- Job: rear half of the fixed race in the output bearing of a robot joint, clamped on the gear's brim. Heights z from the joint's rear face, angles from +x.
- Gear brim: Ø70, face z 46.5, with a ground pilot Ø58.59 up to z 47.5. An O-ring in the face lies between Ø59 and Ø61.
- Front half of the race: face z 50.2, spigot Ø68.49, then a Ø70 face at z 51.5.
- Rollers: 48 of Ø3 on a Ø56.4 circle at z 50.2, axes at 45°.
- Inner ring: Ø55.7, turning.
- On a Ø65 circle: sixteen M2.5 screws pass from 11.25°; Ø2 dowels at −5.625° and 174.375° reach z 49.5; two M2×4 screws at 90° and 270° join the halves, heads Ø3.8×2.
- Loads: 32 N m tilt, 66 N m torque.
- Yearly need 1,500; greased inside, dusty outside.

This ring centres the bearing on the gear, and the two halves of the race on each other. The race and both pilots are therefore ground in one holding. It is 100Cr6, turned from tube, drilled, hardened at the race and blackened.

The pilots are 58.6 and 68.5 mm, each with 0.01 mm of play. With centring done there, the dowel holes can be 2.1 mm and only clock the ring.

The split at z 50.2 runs through the rollers' centres, so each half carries one plain 45° flank that a wheel can reach. A lip 0.75 mm thick stands round the joint and ends 0.1 mm below the front half's rim. The ground faces bear, not the lip.

The two M2 heads sit in 4 mm counterbores, 2.2 mm deep, so they stay 0.2 mm above the brim. They make the bearing one unit before it is mounted.

CAD program (FreeCAD, mm):

```python
"""Lower outer ring."""

import FreeCAD as App
import Part
from FreeCAD import Vector
from math import cos, radians, sin, sqrt

BODY_D = 70
EDGE = 0.3  # edge break and lead-in
BRIM_Z = 46.5
SEAM_Z = 51.5
DOWEL_FREE = 2.1
HOLE_BREAK = 0.15
OUTER_BORE_D = 57.1
RING_PCD = 65
RING_SCREWS = 16
RING_HOLE_D = 2.7
RING_EDGE = 0.2
RACE_Z, RING_PILOT_D, RING_LIP_Z = 50.2, 68.5, SEAM_Z - 0.1  # the lip stays clear, so that the ground faces bear
BRIM_PILOT_D, BRIM_PILOT_Z = 58.6, 47.5
RACE_HOLE_D = 2.2
RACE_SEAT_D = 4
RACE_SEAT_Z = 48.7
ROLLER_D = 3
ROLLER_PCD = 56.4
RACE_PLAY = 0.01  # rollers are chosen by grade to take this up and leave a light preload
RACE_HALF = (ROLLER_D + RACE_PLAY) / sqrt(2)  # half the diagonal of the square raceway
RING_STEP = 360 / RING_SCREWS
MOUNT_ANGLES = [k * RING_STEP for k in range(RING_SCREWS)]
RING_SCREW_ANGLES = [a + RING_STEP / 2 for a in MOUNT_ANGLES]
RING_DOWEL_ANGLES = [-RING_STEP / 4, 180 - RING_STEP / 4]
RACE_SCREW_ANGLES = [90, 270]  # each midway between two ring screws


def on_circle(pcd, angles, z=0):
    return [Vector(pcd / 2 * cos(radians(a)), pcd / 2 * sin(radians(a)), z) for a in angles]


def broken(corners):
    """An outline in the XZ plane from corners (diameter, z) or (diameter, z, chamfer)."""
    points, outline = [Vector(c[0] / 2, 0, c[1]) for c in corners], []
    for k, (corner, at) in enumerate(zip(corners, points)):
        if len(corner) > 2:
            size = corner[2]
            back, ahead = (points[k - 1] - at).normalize(), (points[(k + 1) % len(points)] - at).normalize()
            outline += [at + back * size, at + ahead * size]
        else:
            outline.append(at)
    return outline


def half_section(corners):
    """The half section of a turned piece, ready to revolve about z."""
    outline = broken(corners)
    return Part.Face(Part.makePolygon(outline + outline[:1]))


OUTER_APEX_D = ROLLER_PCD + 2 * RACE_HALF
OUTER_FLANK = (OUTER_APEX_D - OUTER_BORE_D) / 2
BRIM_RECESS_Z = BRIM_PILOT_Z + 0.1
LOWER_RING_SECTION = [
    (BRIM_PILOT_D, BRIM_Z, HOLE_BREAK), (BODY_D, BRIM_Z, RING_EDGE), (BODY_D, RING_LIP_Z, RING_EDGE), (RING_PILOT_D, RING_LIP_Z, EDGE), (RING_PILOT_D, RACE_Z),
    (OUTER_APEX_D, RACE_Z), (OUTER_BORE_D, RACE_Z - OUTER_FLANK), (OUTER_BORE_D, BRIM_RECESS_Z), (BRIM_PILOT_D, BRIM_RECESS_Z),
]

ring = half_section(LOWER_RING_SECTION).revolve(Vector(0, 0, 0), Vector(0, 0, 1), 360)
holes = []
for angles, d in ((RING_SCREW_ANGLES, RING_HOLE_D), (RING_DOWEL_ANGLES, DOWEL_FREE), (RACE_SCREW_ANGLES, RACE_HOLE_D)):
    for at in on_circle(RING_PCD, angles, BRIM_Z - 1):
        holes.append(Part.makeCylinder(d / 2, SEAM_Z - BRIM_Z + 1, at))
ring = ring.cut(holes)
seats = [Part.makeCylinder(RACE_SEAT_D / 2, RACE_SEAT_Z - BRIM_Z, at) for at in on_circle(RING_PCD, RACE_SCREW_ANGLES, BRIM_Z)]
ring = ring.cut(seats)

result = ring
Part.show(result)
```
